Where a cleated conveyor belt changes slope, small wheels press on the bare margins beside its cleats and turn it.

- Distances are from the conveyor's middle. The cleats end at 205 and the belt at 250; the belt can wander 3 either way.
- A fixed stub carries a sealed 6201 bearing (12 × 32 × 10) from 230 to 240. Behind it the stub is 16 across, and from 256 a hexagon 22 across its corners.
- The stub's axis stands 25 from the belt's surface. The next wheel's axis is 57 away.
- Load: the belt pulls with up to 1,465 N and the busiest pair turns it 20.5°. That gives 2 × 1,465 × sin 10.25° = 521 N, or 261 N a wheel.
- Belt speed 0.25 m/s, two shifts, 5 to 40 °C, ordinary air.
- 480 a year, with no money for moulds.

With no mould to pay for, the wheel is turned from acetal bar. The tread, 50 across, follows from the axis standing 25 off the belt.

It is 38 wide, from 216 to 254. That leaves 11 mm to the cleats, or 8 when the belt wanders, and still covers a belt edge that has moved out to 253. Both edges are rounded to 2 mm so that they don't cut into the rubber. The bearing sits at mid-width, within 3 mm of the middle of the belt's contact, so the load hardly tips the wheel.

The seat is 31.9, or 0.1 tight. At 40 °C acetal grows about 32 × 20 × 0.0001 = 0.06 more than the steel ring, and 0.04 of grip remains. Nylon would also swell with moisture and loosen. A shoulder on one side and a circlip groove on the other hold the bearing in any case. The bore behind it, 26, clears the stub.

The model, in OpenSCAD:

```openscad
// Wheel. z = 0 is its face toward the cleats, 216 from the conveyor's middle, and z points outward.

$fn = 96;

B6201 = [12, 18.4, 32, 10];
WHEEL_PRESS = 0.1;
EDGE = 0.5;
SHOULDER_R = 0.5;
WHEEL_D = 50;
WHEEL_W = 38;
WHEEL_EDGE = 2;
WHEEL_SEAT = 14;  // bearing from the face toward the cleats
WHEEL_BORE = 26;
BORE_GROOVE = [33.7, 1.3];
WHEEL_FLOOR = WHEEL_SEAT + B6201[3];

// Points of a quarter arc about (x, z), from one angle to another.
function arc(x, z, r, from, to) =
    let (n = $fn / 4)
    [for (i = [0:n]) let (a = from + (to - from) * i / n) [x + r * cos(a), z + r * sin(a)]];

// Outline of a circlip's groove in the diameter d. Its wall at that z is level with the bearing's face; the bearing pushes the ring against the other wall.
function groove(d, size, wall) =
    [[d / 2, wall - size[1]], [size[0] / 2, wall - size[1]], [size[0] / 2, wall], [d / 2, wall]];

seat = B6201[2] - WHEEL_PRESS;

inside = concat(
    [[seat / 2 + 0.5, 0], [seat / 2, 1]],
    groove(seat, BORE_GROOVE, WHEEL_SEAT),
    arc(seat / 2 - SHOULDER_R, WHEEL_FLOOR - SHOULDER_R, SHOULDER_R, 0, 90),
    [[WHEEL_BORE / 2, WHEEL_FLOOR],
     [WHEEL_BORE / 2, WHEEL_W - EDGE],
     [WHEEL_BORE / 2 + EDGE, WHEEL_W]]
);

outside = concat(
    arc(WHEEL_D / 2 - WHEEL_EDGE, WHEEL_W - WHEEL_EDGE, WHEEL_EDGE, 90, 0),
    arc(WHEEL_D / 2 - WHEEL_EDGE, WHEEL_EDGE, WHEEL_EDGE, 0, -90)
);

module wheel() {
    rotate_extrude()
        polygon(concat(inside, outside));
}

wheel();
```
